This disc carries the friction lining of a motor's holding brake and passes up to 55 N m to the shaft, while floating a quarter of a millimetre along it. It rides on a steel hub with twelve teeth: 49.4 mm over the tips, 42.4 at the roots, 5.42 wide at 46.5 diameter, with flanks leaning 19° and narrowing outward, and all corners rounded to 1 mm. Play between the two may not exceed 0.25°. The lining is moulded on both faces, from 90 to 128 mm across and 6.5 thick in all, and must not be able to turn on the disc. The brake runs dry and mostly holds at standstill. Plan for 6,000 a year.

Flat, and with all its features cut straight through, the disc is blanked from 4 mm mild steel. That leaves 1.25 mm of lining on each face.

A punched edge is too rough for 0.25° of play, so the twelve-tooth opening is broached afterwards. It runs from 43 to 50 mm and leaves 0.04 mm on each flank, about 0.2° in all, and 0.3 mm at tips and roots, so that only the flanks touch. Corners are rounded to 1 mm.

55 N m at 23.25 mm radius is 2,370 N, or about 200 N a tooth. On the straight part of a flank, 2 by 4 mm, that makes 25 MPa, which soft steel bears.

The rim is 122 mm, 3 mm inside the lining's edge, so the compound can close round it. Six 6 mm holes on a 102 mm circle let it flow through and key both faces together.

The part in CadQuery (millimetres):

```python
"""Brake disc."""

from math import cos, hypot, radians, sin
import cadquery as cq


def turned_by(point, angle):
    x, y = point
    return (x * cos(radians(angle)) - y * sin(radians(angle)), x * sin(radians(angle)) + y * cos(radians(angle)))


def pattern(point, count):
    return [turned_by(point, 360 * k / count) for k in range(count)]


def on_circle(radius, count, start=0):
    return pattern(turned_by((radius, 0), start), count)


DISC_D = 122
DISC_T = 4
LINING_KEYS, LINING_KEY_D = on_circle(51, 6), 6  # the lining is moulded through these holes and round the rim
SPLINE_TEETH, SPLINE_D, SPLINE_W, SPLINE_TAPER = 12, (43, 50), 5.5, 0.6


def spline_points(play=0, tip_play=0):
    """Twelve teeth with leaning flanks; the hub is smaller by the play, square to each flank, and by more at tips and roots."""
    slope = 2 * SPLINE_TAPER / ((SPLINE_D[1] - SPLINE_D[0]) / 2)
    root, tip, half = SPLINE_D[0] / 2 - tip_play, SPLINE_D[1] / 2 - tip_play, SPLINE_W / 2 + slope * tip_play - play * hypot(1, slope)
    tooth = [(root, -half - SPLINE_TAPER), (tip, SPLINE_TAPER - half), (tip, half - SPLINE_TAPER), (root, half + SPLINE_TAPER)]
    return [turned_by(p, 360 * k / SPLINE_TEETH) for k in range(SPLINE_TEETH) for p in tooth]


SPLINE_R = 1


def spline_outline(play=0, tip_play=0):
    points = spline_points(play, tip_play)
    return cq.Sketch().polygon(points + points[:1]).vertices().fillet(SPLINE_R)


disc = (
    cq.Workplane("XY")
    .circle(DISC_D / 2)
    .pushPoints(LINING_KEYS)
    .circle(LINING_KEY_D / 2)
    .extrude(DISC_T)
    .cut(cq.Workplane("XY").placeSketch(spline_outline()).extrude(DISC_T))
)

result = disc
```
